We need the moving hub of a claw gripper, 300 a year. It rides on a turning M3 screw and pulls four links that close the fingers.

Take the screw's axis and the plane of the four link pivots as datum. The pivots lie 8.5 mm from the axis, at every 90°, each square to its radius. Each link is 3 mm thick with an eye of 4 mm radius and a 2.7 mm hole for an M2.5 screw. It swings from 4.5° below level to 71° above.

The thread is a brass M3 insert, 4 mm across and 4 mm long. It drives the hub down with up to 100 N. With the claw wide open, an opposite pair of links can pull outward with 121 N each.

Fixed parts stand 14.5 mm from the axis. The hub may reach 5.6 mm below the pivot plane and 6 mm above it. Nothing else guides it.

Four forks round a central thread make a cross, which I print solid in ABS with the bore upward. Thin layers keep the lying pivot holes round.

Each fork gap is 3.6 mm, 0.3 mm clear of the link on each face. The cheeks are 2.5 mm thick with 2.1 mm holes, in which the M2.5 screw forms its own thread, so no nut is needed. At 121 N the screw bears on them with 121 / (2 × 2.5 × 2.5) = 10 MPa.

The insert is melted in flush from the top. The closing force then pushes it further into the hub, not out. Its hole is 5 mm deep, which leaves 1 mm for displaced plastic, with a 3.3 mm clearance bore below. The hole is 3.6 mm across, so the knurls melt 0.2 mm into its wall all round. In a hole of 4 mm, the same as the insert, they would find no plastic to melt into and the insert could turn with the screw.

The hub is 9 mm high, 4.5 mm either side of the pivots, and its arms end at 12 mm, 2.5 mm short of the fixed parts. Between fork floor and insert 2.2 mm remains.

CAD program (CadQuery, mm):

```python
"""Hub, bore upward. z = 0 is its underside; the plane of the pivots lies at HUB_H / 2, 4.5 mm above."""

import cadquery as cq

SHEET = 3  # black acrylic of the links
FIT = 0.3  # on each face of a link in its fork, and between its eye and the fork floor
EDGE_BREAK = 0.3
M3_HOLE = 3.3
M25_PILOT = 2.1
INSERT_D, INSERT_L = 4, 4
LINK_W = 8
EYE_R = LINK_W / 2  # of a link round its pivot
HUB_H, HUB_R, HUB_PIVOT_R = 9, 12, 8.5
FORK_GAP, FORK_CHEEK = SHEET + 2 * FIT, 2.5
HUB_ARM_W = FORK_GAP + 2 * FORK_CHEEK
FORK_R = HUB_PIVOT_R - EYE_R - FIT
INSERT_HOLE_D = INSERT_D - 0.4  # the knurls melt into the wall, which keeps the insert from turning
INSERT_HOLE_L = INSERT_L + 1  # with room for the melt


def led_in(d):
    """The diameters of a printed hole and of the lead-in at its mouth."""
    return d, d + 2 * EDGE_BREAK


def at_fork_mouth(edge):
    c = edge.Center()
    return max(abs(c.x), abs(c.y)) > HUB_R - 0.1 and min(abs(c.x), abs(c.y)) < FORK_GAP


hub = (
    cq.Workplane("XY")
    .box(2 * HUB_R, HUB_ARM_W, HUB_H, centered=(True, True, False))
    .union(cq.Workplane("XY").box(HUB_ARM_W, 2 * HUB_R, HUB_H, centered=(True, True, False)))
    .polarArray(FORK_R + HUB_R / 2, 0, 360, 4)
    .rect(HUB_R, FORK_GAP)
    .cutThruAll()
)
hub = hub.edges("|Z").filter(at_fork_mouth).chamfer(EDGE_BREAK)
hub = hub.faces("<Z").workplane().cskHole(*led_in(M3_HOLE), 90)
# the travelling nut, an M3 insert, is melted in flush
hub = hub.faces(">Z").workplane().cskHole(*led_in(INSERT_HOLE_D), 90, depth=INSERT_HOLE_L)

for angle in (0, 90, 180, 270):  # each pivot screw forms its thread in both cheeks
    for t in (-HUB_ARM_W / 2, FORK_GAP / 2):
        hub = (
            hub.copyWorkplane(cq.Workplane("XY"))
            .transformed(rotate=(0, 0, angle))
            .transformed(rotate=(90, 0, 0), offset=(HUB_PIVOT_R, t, HUB_H / 2))
            .cskHole(*led_in(M25_PILOT), 90, depth=FORK_CHEEK)
        )

result = hub
```
